This is the white cover on a robot's flank, between two end shells. Datum: robot's middle, x right, y rear, z above the floor, mm.

- **Fixing:** chassis strips with faces at x=322, M5 at y=±316, z=40 and 192. The screws clamp 7 mm steel sleeves, not the cover; the sleeves' 12 mm flanges keep it on. The lower ones also pass through a 1 mm steel kick strip, taped to the flank's outside.
- **Surface:** flush with the shells at the seams, at x=325 and z=216, outer edge radius 14. From there the shells' flanks and tops fall away by 3 degrees. Lower edge at z=25.
- **Ends:** the shells begin at y=±330.5.
- **Inboard:** cover the top as far as an inner wall at x=248.
- **Scanner:** the front shell's top is open up to x=300 behind a laser scanner. Fill that gap up to the scanner's recess, 92 x 140 with 27 corners, centred on (232.5,-382.5), its length turned 45 degrees inward.

The opposite flank is this one turned 180 degrees. The robot sees 20 °C either side of assembly temperature. 600 a year.

Apart from the scanner's corner, the section is constant: a flank and a shoulder. That needs no forming tool. The cover is routed from 3 mm ABS, as a laser would melt the edges and free hydrogen cyanide. It is bent once, hot, over a form with an 11 mm inside radius, which gives the 14 mm outer edge.

It is 659 mm long, for a 1 mm seam at each shell. The shoulder stops at x=250, just short of the inner wall. A three-cornered tongue runs on from it, 1 mm inside the shell's opening, and follows the edge of the recess. It lies level, so its tip stands 2.5 mm over the shell's falling top. A 3 mm cutter rounds the inside corner beside the tongue to 1.5 mm, which still clears the shell by 0.8 mm.

ABS grows about 1 mm more than the steel chassis between the screws over 20 °C. The holes are therefore 8.6 mm round 7 mm sleeves, so the sheet can slide 0.8 mm each way without buckling.

The lower edge has a shallow relief, 180 mm long and 10 mm high, at mid-length. Turned round, the same piece fits the other flank.

The model, in build123d:

```python
"""Side cover."""

from build123d import *

BODY_W = 650
CLEAR = 25  # under the belly
SKIN = 3
SHELL_TOP, SHELL_EDGE = 216, 14
SEAM, SEAM_GAP = 330, 1  # between end shells and side covers
SHELL_HOLE = 8.6
TRIM_T = 1
ARCH_L, ARCH_H, ARCH_RAMP = 180, 10, 25  # the relief in each flank's lower edge, at the drive wheel
SIDE_SCREW_Z = (40, 192)
SEAM_SCREW = 14
WAIST_W = 490
WAIST_GAP = 5
SCAN_X, SCAN_Y, SCAN_RECESS = 258, 408, 92
SCAN_PASS = 300  # an end shell's top is open to here, so that it slides off past the scanner
SHELF_T = 10
STRIP_T = 8
CHASSIS_X = BODY_W / 2 - SKIN - STRIP_T
SHELF_Z = 98
SHELF = SHELF_Z + SHELF_T
SCAN_TUBE = (100, 60)
RISER = 20  # the scanner's bracket stands so far over a shelf of the chassis
SCAN_Z = SHELF + RISER + SCAN_TUBE[1]
UP = (0, 0, 1)
RIGHT = (1, 0, 0)
REAR = (0, 1, 0)
SIDES = (-1, 1)  # left then right, or front then rear
STANDING = (Align.CENTER, Align.CENTER, Align.MIN)


def at(x=0, y=0, z=0, way=UP, across=None):
    """A place whose z points along way, and its x along across."""
    return Plane((x, y, z), across or (REAR if way[0] else RIGHT), way).location


def on(hosts, places):
    return [host * place for host in hosts for place in places]


HERE = Location()
TWICE = [HERE, Rot(0, 0, 180)]
SIDE_STRIPS = [at(s * (CHASSIS_X + STRIP_T), e * (SEAM - SEAM_SCREW), 0, (s, 0, 0), (0, s, 0)) for s in SIDES for e in SIDES]
SIDE_SLEEVES = on(SIDE_STRIPS, [at(0, SIDE_SCREW_Z[0], SKIN + TRIM_T), at(0, SIDE_SCREW_Z[1], SKIN)])
SCANNERS = on(TWICE, [Pos(SCAN_X, -SCAN_Y, SCAN_Z) * Rot(0, 0, 45)])  # each looks along its -y


def holes(places, d, depth=20, above=0):
    """Holes into the part in hand, from each place along its -z."""
    with Locations(*[place * Pos(0, 0, -depth) for place in places]):
        Cylinder(d / 2, depth + above, align=STANDING, mode=Mode.SUBTRACT)


def rounded(w, h, r, place=HERE):
    with BuildSketch(Plane(place)) as sketch:
        RectangleRounded(w, h, r)
    return sketch.sketch


def folded(plane, points, t, radius):
    """The section of a bent sheet, from the corners of its middle line."""
    with BuildSketch(plane) as sketch:
        with BuildLine():
            FilletPolyline(*points, radius=radius + t / 2)
        trace(line_width=t)
    return sketch.sketch


def scanner_recess():
    return rounded(SCAN_RECESS, 140, 27, SCANNERS[0] * Pos(0, 36, -SCAN_Z))


def behind_scanner(edge, reach):
    with BuildSketch() as land:
        with Locations((WAIST_W / 2 + WAIST_GAP, -SEAM)):
            Rectangle(edge - WAIST_W / 2 - WAIST_GAP, 2 * reach, align=(Align.MIN, Align.CENTER))
    return land.sketch


def wheel_arch(plane):
    with BuildSketch(plane) as arch:
        half = [(ARCH_L / 2, CLEAR), (ARCH_L / 2 - ARCH_RAMP, CLEAR + ARCH_H)]
        Polygon(*half, *[(-y, z) for y, z in reversed(half)], align=None)
    return arch.sketch


x, z = (BODY_W - SKIN) / 2, SHELL_TOP - SKIN / 2
with BuildPart() as cover:
    extrude(folded(Plane.XZ, [(x, CLEAR), (x, z), (WAIST_W / 2 + WAIST_GAP, z)], SKIN, SHELL_EDGE - SKIN), amount=SEAM - SEAM_GAP / 2, both=True)
    with BuildSketch(Plane.XY.offset(SHELL_TOP)) as tongue:  # fills the end shell's top behind the scanner
        add(behind_scanner(SCAN_PASS - SEAM_GAP, 47))
        add(scanner_recess(), mode=Mode.SUBTRACT)
        fillet(tongue.vertices().group_by(Axis.Y)[0], SKIN)
    extrude(amount=-SKIN)
    extrude(wheel_arch(Plane.YZ), amount=BODY_W, mode=Mode.SUBTRACT)
    holes(SIDE_SLEEVES, SHELL_HOLE)

result = cover.part
```
